In a robot joint, the reducer's cup must turn the middle of a torque sensor that lies 30 mm in front of it. Your part carries that torque: 87 N m rated, 140 at peak. It must put no other load on the sensor. Four a year.

Let z = 0 be the rear face of the sensor's boss, positive to the front. The boss is 40 across and 9 thick, with a 20 mm bore and eight M6 threads on a 30 mm circle. A cable grommet fills the front 3 mm of that bore. The cup's floor begins at z = -30 and is 5 thick, with a 20 mm bore and eight matching 6.6 mm holes. Both must run true to each other within hundredths.

Between them the part passes through a bearing clamp with a 40.6 mm bore. It may not touch, yet the reducer's grease should stay behind it. A cable tube, 12 outside and 10 inside, starts at z = -14, runs to the rear, and must turn with the part.

The torque goes through two flat faces pressed together by eight long M6 screws. At about 12 kN each and friction 0.15, they hold 8 · 12,000 · 0.15 · 0.015 = 216 N m, above the 140 peak. No teeth or keys are needed.

The body is a 40 mm cylinder, 30 long, in 7075-T6. It leaves 0.3 mm all round in the clamp: free of contact, but a narrow and long path for grease. The eight 6.6 mm holes leave 1.7 mm of wall outside them.

A 19.99 mm spigot at each end centres cup and sensor with 0.01 mm of play. The front one is 6 long and ends where the grommet begins. The rear one is 4.5 long, so it stays within the cup's floor.

The cable tube is glued into a 12.06 mm bore from the rear, 20.5 long, and stops on a shoulder. Ahead of it the bore is 10, level with the tube's inside, so the cable meets no step. The hub is turned, and the bolt circle drilled in a jig.

The part in CadQuery (millimetres):

```python
"""Large output hub."""

import cadquery as cq

CLEAR = {2: 2.4, 2.5: 2.9, 3: 3.4, 4: 4.5, 5: 5.5, 6: 6.6, 8: 9}  # ISO 273 medium
LEAD_IN = 0.5  # chamfer on bores, spigots and shaft ends
CENTRED = 0.01  # play of the pilots that centre a strain wave set
GLUE = 0.06  # play of a glued round seat

flange_t, boss_d = 8, 40
ring_t, roller = 5, (50, 80, 13)
hub_t, spigot_d = 3, 20
flex_pcd, flex_t = 30, 5
tube = (12, 10)
flex_screws, flex_screw = 8, (6, 45)

boss_t = 1.5 * flex_screw[0]
z_ring = -flange_t - 1
z_roller = z_ring - ring_t
z_hub = z_roller - roller[2]
z_flex = z_hub - hub_t

pilot, tube_seat, top, low = spigot_d - CENTRED, tube[0] + GLUE, boss_t - 3, z_flex - flex_t + 0.5

spigot = cq.Workplane("XY").workplane(offset=low).circle(pilot / 2).extrude(top - low)

hub = (
    cq.Workplane("XY")
    .workplane(offset=z_flex)
    .circle(boss_d / 2)
    .extrude(-z_flex)
    .faces("<Z").edges().chamfer(0.3)
    .faces(">Z").edges().chamfer(LEAD_IN)
    .faces(">Z").workplane()
    .polarArray(flex_pcd / 2, 0, 360, flex_screws)
    .hole(CLEAR[flex_screw[0]])
    .union(spigot)
    .faces(">Z").workplane().hole(tube[1])
    .faces("<Z").workplane().hole(tube_seat, z_roller - low)
    .faces("<Z").edges().chamfer(0.3)
    .faces(">Z").edges().chamfer(LEAD_IN)
)

result = hub
```
